The skid of a transformer substation ends in a narrower nose under the radiators. Its two sides join the nose's end to the last cross bearer. Distances run outward from that bearer's back.

- Bearer: a channel 160 mm high. The sides' outer faces stand 1,718 mm apart on it.
- From 480 to 545 mm, an end channel with 65 mm flanges crosses the nose, its foot level with the bearer's. A corner plate 8 mm thick and 160 mm high closes each corner, in line with the side's outer face.
- Below, each side rests along its length on a sole 90 mm wide.
- If the crane sets this end down first, a third of the station's 8,450 kg may push up on each side at 545 mm.
- One design should serve left and right.
- Outdoors, −25 to +40 °C; 600 a year.

Set down nose first, each side is a cantilever with 8,450 × 9.81 / 3 = 28 kN at 545 mm. A channel of 160 × 65 × 8 mm has a section modulus of about 100,000 mm³, so the stress at the bearer is 28,000 × 545 / 100,000 = 153 MPa. S235 bears that.

The channel is as high as the bearer, so it welds to it over its full height. Its back faces outward in line with the corner plate, and its 65 mm flanges lie within the 90 mm sole.

It is sawn off square at 480 mm. Any longer, and its lower flange would run into that of the end channel.

A 20 mm hole goes through the web, 120 mm from the outer end. It lies at mid-height, where bending stress is least and where it stays in place when the piece is turned over for the other side. The part is painted after welding.

CAD program (CadQuery, mm):

```python
"""Nose side. The origin is at the foot of its outer end, 480 mm from the bearer's back; x runs in toward the bearer.

SKID_X, NOSE_X and NOSE_HOLE_X are places along the whole station: the bearer's back, the nose's outer end and the hole.
"""

import cadquery as cq

SKID = SKID_H, SKID_W, SKID_T = 160, 65, 8
SKID_X = -750
NOSE_X = -1295
NOSE_HOLE_X = -1110
NOSE_HOLE = 20


def channel(section, plane="XY"):
    """A rolled channel: its back runs from the origin along v, its flanges point along u."""
    high, wide, t = section
    return (
        cq.Workplane(plane)
        .polyline([(0, 0), (wide, 0), (wide, t), (t, t), (t, high - t), (wide, high - t), (wide, high), (0, high)])
        .close()
    )


hole = (
    cq.Workplane("XZ", origin=(NOSE_HOLE_X - NOSE_X - SKID_W, 0, SKID_H / 2))
    .circle(NOSE_HOLE / 2)
    .extrude(-SKID_T)
)

result = channel(SKID, "YZ").extrude(SKID_X - NOSE_X - SKID_W).cut(hole)
```
